- Connects a robot arm's hollow profile to the wrist that hangs under it.
- Datum: the centre of the profile's lower end. Forward is positive.
- Profile: 70 mm wide and 60 mm deep outside. The hollow is 61 mm wide and reaches from 25.5 forward to 20 rearward. The front wall has two holes for M6 on its centreline, 10 and 30 mm up.
- Wrist: a cylinder 76 mm square. Four M6 tie screws on a 58 mm square come down from this part, through the cylinder, into the fork below it.
- Load: 380 N downward, together with 57 N m that tips the wrist forward, at every lift.
- The profile's end must bear flat on this part.
- Surroundings: oil mist, three shifts.
- 150 a year.

The tipping moment is the hard part. It presses the foot's rear up against the profile and pulls its front down, about 55 mm away. The front screws then carry (57,000 + 380 · 30) / 55 ≈ 1,240 N, or about 620 N each. They lie across this pull, in holes with play, so friction must hold it. Tightened to 8 kN each, they grip with 0.15 · 16,000 = 2,400 N, almost twice the pull. Should they slip, an M6 core of 18 mm² sees some 34 MPa of shear.

Flange and plug are one piece, milled from a 6061-T6 block, so no joint lies between the screws and the wrist.

The flange is 76 mm square like the cylinder, and 14 mm thick. The tie screws' heads come partly under the profile's walls. They are therefore sunk 6.5 mm, which hides a 6 mm head and lets the profile bear flat.

The plug stands 40 mm up into the hollow and fills it from front to rear with 0.3 mm play. Sideways it is only 34 mm wide, which leaves the screw heads free on both sides. A 1 mm chamfer at its top helps it into the profile.

CAD program (build123d, mm):

```python
"""Wrist foot. The origin lies 198 above the centre of the profile's lower end; forward is -y, and up is +z."""

import math
from dataclasses import dataclass, replace
from build123d import *

RIGHT, LEFT, BACK, FRONT, UP, DOWN = (Vector(v) for v in ((1, 0, 0), (-1, 0, 0), (0, 1, 0), (0, -1, 0), (0, 0, 1), (0, 0, -1)))
PITCH = {3: 0.5, 4: 0.7, 5: 0.8, 6: 1, 8: 1.25, 10: 1.5, 12: 1.75, 16: 2}
CLEARANCE = {3: 3.4, 4: 4.5, 5: 5.5, 6: 6.6, 8: 9, 10: 11, 12: 13.5, 16: 17.5}
WIDE_CLEARANCE = {5: 5.8, 6: 7}
COUNTERBORE = {4: 8, 5: 9.5, 6: 11, 8: 14.5, 10: 17.5, 12: 20}
SCREW_LENGTHS = (6, 8, 10, 12, 16, 20, 25, 30, 35, 40, 45, 50, 55, 60, 65, 70, 80, 90, 100, 110, 120, 130, 140)
LOCK_NUT = {3: (5.5, 2.4, 4), 4: (7, 3.2, 5), 5: (8, 4.7, 6.2)}  # ISO 10511: flats, hexagon's height, height
KICK_HOME = -15
KICK_RUN_OUT = 10
LIFT_RUN_OUT = 5
BUMPER = 25
SADDLE_TOP = 100
STAGE_LENGTH, STAGE_OVERRUN = 1132, SADDLE_TOP + BUMPER + LIFT_RUN_OUT
BELT_BACK = 2.2
PULLEY_D = 49.6
PULLEY_WIDTH = 19
PULLEY_FLANGE = (54, 2)
PULLEY_GAP = 3
PULLEY_PLATE = (12, 46, 85, 25)  # thick, wide, long, pin from its end
PLUG_LENGTH = 40
WRIST_SQUARE = 76
WRIST_BOLTS = 58
WRIST_BODY = 114
FOOT_THICK = 14


@dataclass(frozen=True)
class Guide:
    """A profile rail and its ball block."""
    size: int
    names: tuple  # of the rail and the block
    rail: tuple  # width, height
    rail_screw: tuple  # thread, counterbore's depth
    block: tuple  # length, width, height over the rail's foot
    block_screw: tuple  # thread, pitch along, pitch across, depth
    grams: tuple  # a metre of rail, a block
    pitch: int = 60  # of the rail's holes


@dataclass(frozen=True)
class Gearing:
    """A frame size of servo motor and planetary reducer, with the pinion and rack that go with it."""
    size: int
    pilot: float
    bolts: tuple  # thread, circle
    shaft: tuple  # diameter, collar's end, pinion's length, centre thread
    key: tuple  # DIN 6885: width, keyway's depth in the hub
    length: float
    motor_face: tuple  # pilot, bolt circle, thread, shaft
    module: float
    teeth: int
    face: float
    hub: float
    rack: tuple  # face, height, screw

    @property
    def radius(self):
        return self.module * self.teeth / 2


@dataclass(frozen=True)
class Servo:
    joint: str
    gearing: Gearing
    watts: int
    torque: float
    ratio: int
    length: float
    grams: int
    speed: float
    brake: float = 0  # N m


@dataclass(frozen=True)
class Link:
    """A size of drag chain."""
    name: str
    width: float
    height: float
    side: float
    screw: int
    grams: int


GUIDE_20 = Guide(20, ("EGR20", "EGH20CA"), (20, 15.5), (5, 8.5), (69, 42, 28), (5, 32, 32, 7), (2080, 240))
LARGE = Gearing(80, 60, (6, 70), (20, 4, 36, 6), (6, 2.8), 100, (70, 90, 5, 19), 2, 24, 20, 32, (24, 24, 6))
SMALL = Gearing(60, 40, (5, 52), (14, 5, 31, 5), (5, 2.3), 80, (50, 70, 4, 14), 1.5, 30, 15, 26, (20, 17, 5))
END_WASHER = 4
PRODUCT_KICK = Servo("product kick", SMALL, 400, 1.27, 8, 99, 1200, 800)
PRODUCT_LIFT = Servo("product lift", LARGE, 750, 2.4, 8, 148, 3100, 1350, 3.8)
NARROW_LINK = Link("Narrow", 58, 28, 5, 4, 36)
LINK_PAD = 2
LIFT_CHAIN_RADIUS = 75


@dataclass(frozen=True)
class Arm:
    """One slide with its two-stage telescope. From the front: second stage, head plate, first stage, saddle."""
    name: str
    y: float
    stroke: float  # of the first stage; the tool goes twice as far
    guide: Guide
    kick: Servo
    lift: Servo
    first: tuple  # width, depth, wall
    second: tuple  # width, depth, wall, rear wall
    head: float
    foot_z: float
    rack_y: float  # the rack's back
    deck: tuple  # left, right, front, rear
    gusset_x: float
    notch_y: float
    kick_chain_x: float
    lift_chain: tuple  # y, links
    kick_stroke: float
    switch_y: float
    cap: float  # thickness of the first stage's end caps

    kick_end = property(lambda a: KICK_HOME + a.kick_stroke + KICK_RUN_OUT)
    top = property(lambda a: a.stroke + STAGE_OVERRUN)
    bottom = property(lambda a: a.top - STAGE_LENGTH)
    head_y = property(lambda a: a.second[1] / 2 + a.head)
    stage_y = property(lambda a: a.head_y + a.guide.block[2] + a.first[1] / 2)
    saddle_y = property(lambda a: 2 * a.stage_y - a.head_y)
    saddle_foot = property(lambda a: a.bottom + BUMPER + LIFT_RUN_OUT)
    belt_x = property(lambda a: -a.first[0] / 2 - PULLEY_PLATE[0] - PULLEY_GAP - (PULLEY_WIDTH + PULLEY_FLANGE[1]) / 2)
    post = property(lambda a: a.stage_y - a.head_y - PULLEY_D / 2 - BELT_BACK)
    reducer_x = property(lambda a: a.first[0] / 2 + 2 + END_WASHER + sum(a.lift.gearing.shaft[1:3]))
    pinion_y = property(lambda a: a.rack_y - a.lift.gearing.rack[1] + a.lift.gearing.module - a.lift.gearing.radius)
    chain_x = property(lambda a: -a.second[0] / 2 - LINK_PAD - NARROW_LINK.height / 2)
    notch_x = property(lambda a: a.chain_x - 2 * LIFT_CHAIN_RADIUS - LINK_PAD - NARROW_LINK.height / 2)


PRODUCT = Arm("Product", -470, 800, GUIDE_20, PRODUCT_KICK, PRODUCT_LIFT, (90, 70, 8), (70, 60, 4.5, 10), 12, -198, 120, (-362, 195, -40, 210), -135, 56, -496, (0, 22), 1150, -6, 22)


def frame(origin, z, x=None):
    return Plane(origin, x_dir=x, z_dir=z).location


def about(size, middle=0):
    return middle - size / 2, middle + size / 2


def drill(points, way, d, depth):
    """Holes from points on a face that looks along way."""
    with Locations(*(frame(p, way) for p in points)):
        Cylinder(d / 2, depth, align=(Align.CENTER, Align.CENTER, Align.MAX), mode=Mode.SUBTRACT)


def tap(points, way, m, depth, through=False, pitch=None):
    """A blind thread has three pitches of core hole under it."""
    pitch = pitch or PITCH[m]
    drill(points, way, m, depth)
    if not through:
        drill(points, way, round(m - pitch + 0.01, 1), depth + 3 * pitch)


def outline(plane, corners, holes=()):
    """A sketch through corners (u, v) or (u, v, radius)."""
    with BuildSketch() as sketch:
        for ring, mode in ((corners, Mode.ADD), *((h, Mode.SUBTRACT) for h in holes)):
            flat = [c[:2] for c in ring]
            turning = sum(a[0] * b[1] - a[1] * b[0] for a, b in zip(flat, flat[1:] + flat[:1]))
            Polygon(*(flat if turning > 0 else flat[::-1]), align=None, mode=mode)
            for u, v, radius in (c for c in ring if len(c) > 2):
                fillet(sketch.vertices().sort_by_distance((u, v, 0))[0], radius)
    return plane * sketch.sketch


def prism(plane, corners, amount, mode=Mode.ADD, holes=()):
    extrude(outline(plane, corners, holes), amount, dir=plane.z_dir, mode=mode)


def oblong(u, v, radius=None):
    return [(a, b, radius) if radius else (a, b) for a, b in ((u[0], v[0]), (u[1], v[0]), (u[1], v[1]), (u[0], v[1]))]


@dataclass(frozen=True)
class Bolts:
    """A screwed joint: points on its face, and the way that the heads look."""
    m: int
    way: Vector
    points: list
    grip: float
    reach: float  # thread that the screws may use
    sunk: float = 0
    head: str = "Cap"
    wall: float = 0  # tapped right through a wall so thick
    nut: bool = False  # the wall is too thin for a thread, and has a lock nut behind it
    wide: bool = False  # ISO 273 coarse holes, for a long row

    @property
    def length(self):
        if self.nut:
            return min(n for n in SCREW_LENGTHS if n >= self.grip + self.wall + LOCK_NUT[self.m][2] + PITCH[self.m])
        return max(n for n in SCREW_LENGTHS if n <= self.grip - self.sunk + self.reach + 1e-6)

    @property
    def depth(self):
        return self.wall or math.ceil(self.length - self.grip + self.sunk + 2 * PITCH[self.m])

    def lifted(self, distance):
        return [Vector(p) + self.way * distance for p in self.points]

    def over(self, layer):
        return replace(self, points=self.lifted(-layer), grip=self.grip + layer)

    def at(self, *places):
        way = (places[0] * Pos(self.way)).position - places[0].position
        return replace(self, way=way, points=[(place * Pos(p)).position for place in places for p in self.points])

    def clear(self):
        drill(self.lifted(self.grip), self.way, (WIDE_CLEARANCE if self.wide else CLEARANCE)[self.m], self.grip)
        if self.sunk:
            drill(self.lifted(self.grip), self.way, COUNTERBORE[self.m], self.sunk)

    def tap(self):
        if self.nut:
            drill(self.points, self.way, CLEARANCE[self.m], self.wall)
        else:
            tap(self.points, self.way, self.m, self.depth, through=bool(self.wall))

    def threads(self):
        return [{"male": False, "d": self.m, "pitch": PITCH[self.m], "from": a, "to": b} for a, b in zip(self.lifted(0), self.lifted(-self.depth))]


def square(side, z=0):
    return [(x, y, z) for x in about(side) for y in about(side)]


WRIST_TIE_BOLTS = Bolts(6, UP, square(WRIST_BOLTS), WRIST_BODY + FOOT_THICK, 19, 6.5)


def plug_bolts(arm):
    return Bolts(6, FRONT, [(0, arm.second[2] - arm.second[1] / 2, arm.foot_z + z) for z in (10, 30)], arm.second[2], 12)


def second_void(arm, play=0):
    width, depth, wall, rear = arm.second
    return about(width - 2 * (wall + play)), (wall + play - depth / 2, depth / 2 - rear - play)


WRIST = Pos(0, 0, PRODUCT.foot_z - FOOT_THICK - WRIST_BODY)
PLUG_LEAD_IN = 1


def plug(arm, width):
    front, rear = second_void(arm)[1]
    prism(Plane.XY.offset(arm.foot_z), oblong(about(width), (front, rear - 0.3), 3), PLUG_LENGTH)
    chamfer(faces().sort_by(Axis.Z)[-1].edges(), PLUG_LEAD_IN)
    plug_bolts(arm).tap()


with BuildPart() as part:
    prism(Plane.XY.offset(PRODUCT.foot_z), oblong(about(WRIST_SQUARE), about(WRIST_SQUARE), 4), -FOOT_THICK)
    plug(PRODUCT, 34)
    WRIST_TIE_BOLTS.at(WRIST).clear()

result = part.part
```
